- In a small gantry, two crossbars are held apart by two long rods. This is the plain one: it spaces the bars and carries one end of a travelling bridge.
- Datum: the front bar's inner face. The rear bar's inner face is 523 mm behind it.
- Each bar has a socket 6 mm deep, bored to suit the rod. Behind it a 5.5 mm hole runs on the axis through the remaining 19 mm.
- The bridge's plastic fork, also cut to suit, slides along the rod and loads it with up to 15 N anywhere.
- Sag at mid-span: 1 mm at most, own weight included.
- Bars and rod must form a stiff frame that can be taken apart.
- Lab air, occasional salt splashes, no lubrication.
- 400 a year.

Sag settles the diameter. With the ends taken as hinged, 15 N at the middle of 523 mm bends a 9.5 mm steel rod by 15 × 523³ / (48 × 193,000 × 404) = 0.57 mm, and its own weight adds 0.07. An 8 mm rod would sag by more than 1.1 mm.

So it is 3/8 inch precision bar in stainless 304, bought at its finished diameter and smooth enough for a plastic fork to run on dry. It is only cut to length, chamfered by 0.5 mm and tapped.

The length is 523 + 2 × 6 = 535 mm. The rod's ends stand on the socket floors, so this one dimension sets the distance between the bars.

Each end has an M5 thread, 14 mm deep in a 17 mm hole. A screw through the bar's 5.5 mm hole pulls bar and rod together, and comes out again for service.

The part in CadQuery (millimetres):

```python
"""Guide rod. It lies along z, with its front end at z = 0 on the floor of the front bar's socket; that bar's inner face is at z = 6."""

import math
import cadquery as cq

INCH = 25.4
LEAD, SMALL_LEAD = 0.5, 0.3  # chamfers of the rod's ends, and of the mouths of its threads
PITCH = {3: 0.5, 4: 0.7, 5: 0.8, 6: 1.0}  # ISO metric coarse threads
POST_Y = 274
ROD_D = 3 / 8 * INCH
BAR = 25
BAR_INNER = POST_Y - BAR / 2
SOCKET_DEPTH = 6
ROD_THREAD = 14
ROD_DRILL = 17
ROD_L = 2 * (BAR_INNER + SOCKET_DEPTH)


def point(d):
    """Length of a 118 degree drill's point."""
    return d / 2 / math.tan(math.radians(59))


def tapped(m, thread, drilled):
    core = m - PITCH[m]
    return (
        cq.Workplane("XZ")
        .polyline([(0, 0), (m / 2 + SMALL_LEAD, 0), (m / 2, SMALL_LEAD), (m / 2, thread), (core / 2, thread), (core / 2, drilled), (0, drilled + point(core))])
        .close()
        .revolve(360, (0, 0), (0, 1))
    )


hole = tapped(5, ROD_THREAD, ROD_DRILL)

result = (
    cq.Workplane("XY")
    .circle(ROD_D / 2)
    .extrude(ROD_L)
    .edges("%CIRCLE")
    .chamfer(LEAD)
    .cut(hole)
    .cut(hole.mirror("XY", (0, 0, ROD_L / 2)))
)
```
